Three cables leave a swivelling drive unit and lie in a loose loop on the steel carrier above it. They must be kept side by side and flat, yet free to slide lengthwise as the unit turns through ±90 degrees. The cables measure 7, 7 and 4 mm and lie within a 19 mm width, their highest point 7.5 mm above the carrier. On each side of the guide's centre, 20.5 mm away, the carrier has an M4 thread for a button-head screw with a 7.6 mm head. When the carrier rises fully, a fixed plate comes within 17 mm of its top. Loads are slight, the halls dry, and with two guides in every vehicle the yearly need is 300.

Sliding cables call for a slippery material that will not cut their sheaths, so the guide is a small acetal bridge. Laser-cutting it from 10 mm plate gives the full profile without a mould, and the feet are then drilled.

The opening is 26 mm wide and 9 mm high. The cables get 7 mm of free width and 1.5 mm of height: enough to slide, too little for one 7 mm cable to climb over another. Its upper corners have a 2 mm radius.

The roof is 4 mm thick and the legs 3 mm, so the guide stands 13 mm high and stays 4 mm below the fixed plate at full rise. Each foot is 4 mm thick with a 4.5 mm hole, far enough out for the screw's head to clear the leg by 0.7 mm.

The part in FreeCAD (millimetres):

```python
"""Cable guide."""

import FreeCAD as App
import Part
from FreeCAD import Vector

SIDES = (1, -1)  # the guide's two feet, toward +x and -x
CLEAR = {2.5: 2.9, 3: 3.4, 4: 4.5, 5: 5.5, 6: 6.6, 8: 9}  # clearance holes, ISO 273 medium
GUIDE_W = 26
GUIDE_T = 10
GUIDE_FOOT = 4
GUIDE_PITCH = 41


def prism(y, corners, depth):
    """A polygon in x and z; a third number rounds that corner. Depths run toward -y."""
    points = [Vector(c[0], y, c[1]) for c in corners]
    face = Part.Face(Part.makePolygon(points + points[:1]))
    solid = face.extrude(Vector(0, -depth, 0))
    for x, z, *radius in corners:
        if radius:
            middle = Vector(x, y - depth / 2, z)
            edges = [e for e in solid.Edges if e.CenterOfMass.distanceToPoint(middle) < 1e-4]
            solid = solid.makeFillet(radius[0], edges)
    return solid


def make_cable_guide():
    """A bridge under which three cables slide side by side."""
    w, end = GUIDE_W / 2, GUIDE_PITCH / 2 + 5
    half = [(w, 9, 2), (w, 0), (end, 0), (end, GUIDE_FOOT), (w + 3, GUIDE_FOOT), (w + 3, 13, 4)]
    part = prism(GUIDE_T / 2, half + [(-x, *rest) for x, *rest in half[::-1]], GUIDE_T)
    holes = [
        Part.makeCylinder(CLEAR[4] / 2, GUIDE_FOOT, Vector(s * GUIDE_PITCH / 2, 0, 0))
        for s in SIDES
    ]
    return part.cut(holes)


result = make_cable_guide()
Part.show(result)
```
